This bracket holds one gearmotor upright on the deck of a small classroom robot. Heights count from the deck's top. The gear case's flat side stands square to the deck, and two M3 x 30 screws come through it at heights of 3.0 and 20.5 mm, one above the other. They pass through 18.8 mm of case and need room for 2.4 mm nuts beyond the bracket. The lower nut's corners reach up to 3.2 mm from its axis; a pocket 0.7 mm deep in the deck clears them. The 3 mm deck has two 3.2 mm holes, 9 mm apart, centred on the screws' line and 2.25 mm from the case's side; M3 x 8 screws come up through them. When a pupil pulls a wheel off, 30 N acts away from the bracket at a height of 11.75 mm and 20.5 mm to one side of the screws. Indoor use; 4,000 a year.

The lower nut sits only 3 mm above the deck, where a bent bracket would have its foot. A solid upright, tapped from below, leaves that space free.

It is 15 mm long, 23.5 high and 4.5 thick. The 30 N pull tips it about its outer edge, so the two foot screws share 30 x 11.75/2.25 = 157 N, about 80 N each. The offset adds up to 30 x 20.5/9 + 15 = 83 N sideways. M3 threads in zinc with 5 mm engaged carry that, and 0.75 mm of metal remains on each side of the thread.

At 4,000 a year, pressure die casting pays: the die forms the outline, both cross holes and a 12 x 8 mm window that saves about 2.6 g. Outer faces have 1 degree of draft and the openings more. Draft would leave the foot out of square, so it is cast with 1 mm of stock, milled, then drilled 7.5 mm deep and tapped for 6.

CAD program (CadQuery, mm):

```python
"""Motor bracket: x runs along the gear case, y up from the deck's top, z from the case's side through the bracket."""

import cadquery as cq

AXLE_Z = 11.75
M3 = 3
M3_CLEAR = 3.2
MOUNT_PITCH = 17.5
BRACKET_L, BRACKET_H, BRACKET_T, BRACKET_DRAFT = 15, 2 * AXLE_Z, 4.5, 1
BRACKET_WINDOW_L, BRACKET_WINDOW_TOP, BRACKET_WINDOW_R = 12, 17.5, 2
BRACKET_WINDOW_BOTTOM = 9.5
FOOT_PITCH, FOOT_TAP_DEPTH, FOOT_DRILL_DEPTH, M3_CORE = 9, 6, 7.5, 2.5


def row(count, pitch):
    return [(k - (count - 1) / 2) * pitch for k in range(count)]


def bracket_casting(foot_stock):
    """The bracket as it leaves the die, with stock under its foot."""
    outline = cq.Sketch().rect(BRACKET_L, BRACKET_H + foot_stock).vertices().fillet(0.5).reset()
    opening = (
        cq.Sketch()
        .rect(BRACKET_WINDOW_L, BRACKET_WINDOW_TOP - BRACKET_WINDOW_BOTTOM)
        .vertices()
        .fillet(BRACKET_WINDOW_R)
        .reset()
    )
    body = (
        cq.Workplane("XY", origin=(0, (BRACKET_H - foot_stock) / 2, 0))
        .placeSketch(outline)
        .extrude(BRACKET_T, taper=BRACKET_DRAFT)
        .faces(">Z")
        .edges()
        .chamfer(0.25)
    )
    window = (
        cq.Workplane("XY", origin=(0, (BRACKET_WINDOW_TOP + BRACKET_WINDOW_BOTTOM) / 2, BRACKET_T))
        .placeSketch(opening)
        .extrude(-BRACKET_T, taper=3 * BRACKET_DRAFT)
    )
    mounts = (
        cq.Workplane("XY")
        .pushPoints([(0, AXLE_Z + y) for y in row(2, MOUNT_PITCH)])
        .circle(M3_CLEAR / 2)
        .extrude(BRACKET_T, taper=-2 * BRACKET_DRAFT)
    )
    return body.cut(window).cut(mounts)


casting = bracket_casting(foot_stock=1)
foot_points = [(x, BRACKET_T / 2) for x in row(2, FOOT_PITCH)]

result = (
    casting
    .cut(cq.Workplane("XZ").rect(2 * BRACKET_L, 4 * BRACKET_T).extrude(BRACKET_H))  # the foot is milled square
    .copyWorkplane(cq.Workplane("XZ"))
    .pushPoints(foot_points)
    .hole(M3, FOOT_TAP_DEPTH)
    .pushPoints(foot_points)
    .hole(M3_CORE, FOOT_DRILL_DEPTH)
)
```
